- A cooling plate closes a window in the belly of a floating drone. It is fixed by six M3 screws from outside, and this part takes their pull inside the hull.
- The belly is 1.5 mm ASA, flat inside, with a 125 × 26 mm window. Electronics pass through the window.
- From the window's centre, the screws are at x −67, 0 and 67, y ±19 mm. Each runs through a metal spacer, 6 mm outside and 3.2 mm inside, which ends flush with the belly's inner face.
- Room on the belly: 25.5 mm outboard of the window's centreline and 27 mm inboard.
- A soft gasket pushes back with about 130 N in all.
- No water may enter along a screw, and the screws are undone for service.
- Two per craft, 300 a year.

Six loose nuts could not be held from outside, and threads in 1.5 mm plastic would strip. One aluminium ring carries all six nuts, and bonded to the belly it also stiffens the edge of the window.

It is laser-cut from 1.52 mm sheet, 145 × 49 mm, with the window's own 125 × 26 mm opening. That leaves bars of 10 mm at the ends and 11.5 mm along the sides, and it stays inside the flat of the belly.

The holes are 4.2 mm, for clinch nuts with closed ends: water that follows a thread stops there. A dry clinch would still weep round the nut's shank, so each nut is pressed in wet with adhesive, which must seal all round and stay out of the thread. The nut's 1.4 mm shank stays within the sheet, so the spacer bears on the frame round the hole. The screw then clamps metal all the way, and the plastic cannot creep under it.

CAD program (OpenSCAD, mm):

```openscad
// Spreader frame. Bonded inside the belly, with closed-end clinch nuts for the cooling plate's screws.

$fn = 96;

SIDES = [1, -1];
BLIND_NUT_HOLE = 4.2;
SPREADER_WINDOW = [125, 26];
SPREADER_FRAME = [145, 49];
SPREADER_HOLES = [for (x = [-67, 0, 67], side = SIDES) [x, side * 19]];
SPREADER_FRAME_T = 1.52;

module rounded_rectangle(size, r) {
    offset(r = r)
        square([size[0] - 2 * r, size[1] - 2 * r], center = true);
}

module spreader_window() {
    rounded_rectangle(SPREADER_WINDOW, 3);
}

thickness = SPREADER_FRAME_T;
hole = BLIND_NUT_HOLE;

linear_extrude(height = thickness)
    difference() {
        rounded_rectangle(SPREADER_FRAME, 4);
        spreader_window();
        for (p = SPREADER_HOLES)
            translate(p)
                circle(d = hole);
    }
```
